The carriage of a stone saw is a ring of plates round the bridge, and this plate joins deck to floor behind it. Zero is the middle of this plate's lower edge, in its front face and level with the floor's top. There the floor's edge is 700 mm wide; it comes off for assembly and is held by M10 screws at -100, 0 and +100 mm and a 10 mm dowel at +50 mm. The deck is welded on 465 mm higher and is 820 mm wide.

A cable tray on the bridge passes 6 mm in front of the plate and shaft bearings 13 mm, and column sleeves stand 22.5 mm behind its front face. The cut pushes deck and floor apart, fore and aft, with 2.5 kN. At 420 mm height it carries a junction box on two M5 screws 76 mm apart, and lets leads through at +330 mm. At 360 mm height the oil lines of the two sleeves pass through it at -100 and +100 mm. One per saw, 60 a year; the bridge bears its weight.

The sleeves behind leave 22.5 mm, so the plate is 20 mm thick, laser-cut from S235. That also gives the M10 screws enough metal in its lower edge, where they are tapped 24 mm deep. Only 2.5 mm is left to the sleeves, which reach up to the deck, so behind the plate the weld under the deck must be left out from 120 to 180 mm on both sides of the middle.

The outline follows its neighbours: 700 mm wide at the floor, sloping out from 120 mm height to 820 mm under the deck. The lower edge is cut with grinding stock and ground after welding, so the removable floor meets a true face whatever the welds have pulled. The dowel's hole is drawn finished, but is drilled and reamed through the floor only at assembly, once the columns have lined the floor up.

Two windows of 260 x 315 mm take out about 25 kg and let the oil lines through. They leave three legs, 55 + 70 + 55 = 180 mm wide in all. If these took the whole 2.5 kN alone, they would bend with 2,500 x 315 / 2 / 12,000 = 33 MPa. The corners are rounded to 40 mm.

Above the windows lie the two M5 threads and a 24 mm hole for the leads.

CAD program (build123d, mm):

```python
"""Carriage back."""

from build123d import *

Y = Vector(0, 1, 0)
Z = Vector(0, 0, 1)
ON_BASE = (Align.CENTER, Align.CENTER, Align.MIN)
PITCH = {4: 0.7, 5: 0.8, 6: 1, 8: 1.25, 10: 1.5, 12: 1.75, 16: 2, 18: 1, 20: 2.5}  # coarse threads, but M18 is fine
DOWEL = 10
DOWEL_DEPTH = 22
CARRIAGE_W = 820
CARRIAGE_ZS = (1630, 2175)
CARRIAGE_T = 20
DECK_Z = 2115
FLOOR_TOP = CARRIAGE_ZS[0] + CARRIAGE_T
HEEL_W = 700
FLOOR_BOLT_XS = (-100, 0, 100)
CARRIAGE_BOX_AT, LEAD_HOLE_X = (0, 2070), 330


def both(size):
    return -size / 2, size / 2


JUNCTION_HOLES = 76


def aim(at, way, x=None):
    """A place whose z points along way."""
    return Location(Plane(Vector(at), x_dir=x, z_dir=way))


def bosses(d, spots, way, length, mode=Mode.ADD):
    with Locations(*[aim(spot, way) for spot in spots]):
        Cylinder(d / 2, length, align=ON_BASE, mode=mode)


def holes(d, spots, way, depth):
    bosses(d, spots, way, depth, Mode.SUBTRACT)


def blind_threads(d, spots, way, depth):
    """Tapped to depth, drilled three pitches deeper."""
    core, drilled = d - PITCH[d], depth + 3 * PITCH[d]
    holes(d, spots, way, depth)
    holes(core, spots, way, drilled)
    with Locations(*[aim(Vector(spot) + way * drilled, way) for spot in spots]):
        Cone(core / 2, 0, 0.3 * core, align=ON_BASE, mode=Mode.SUBTRACT)


def blind_holes(d, spots, way, depth):
    holes(d, spots, way, depth)
    with Locations(*[aim(Vector(spot) + way * depth, way) for spot in spots]):
        Cone(d / 2, 0, 0.3 * d, align=ON_BASE, mode=Mode.SUBTRACT)


def outline(points):
    """A polygon; a third number rounds that corner."""
    with BuildSketch() as sketch:
        Polygon(*[p[:2] for p in points], align=None)
        for u, v, radius in (p for p in points if len(p) == 3):
            fillet(sketch.vertices().sort_by_distance((u, v, 0))[0], radius)
    return sketch.sketch


def mirrored(half):
    """A symmetric outline from its right half."""
    return half + [(-p[0], *p[1:]) for p in reversed(half)]


FLOOR_DOWEL_X = 50
stock = 0

with BuildPart() as part:
    h = DECK_Z - FLOOR_TOP
    extrude(Plane.XZ * outline(mirrored([(HEEL_W / 2, -stock), (HEEL_W / 2, 120), (CARRIAGE_W / 2, h - 70), (CARRIAGE_W / 2, h)])), -CARRIAGE_T)
    with BuildSketch(Plane.XZ):
        with Locations(*[(x, h / 2 - 5) for x in both(330)]):
            RectangleRounded(260, h - 150, 40)
    extrude(amount=-CARRIAGE_T, mode=Mode.SUBTRACT)
    blind_threads(10, [(x, CARRIAGE_T / 2, 0) for x in FLOOR_BOLT_XS], Z, 24)
    blind_holes(DOWEL, [(FLOOR_DOWEL_X, CARRIAGE_T / 2, 0)], Z, DOWEL_DEPTH)
    holes(5, [(CARRIAGE_BOX_AT[0] + u, 0, CARRIAGE_BOX_AT[1] - FLOOR_TOP) for u in both(JUNCTION_HOLES)], Y, CARRIAGE_T)
    holes(24, [(LEAD_HOLE_X, 0, CARRIAGE_BOX_AT[1] - FLOOR_TOP)], Y, CARRIAGE_T)

result = part.part
```
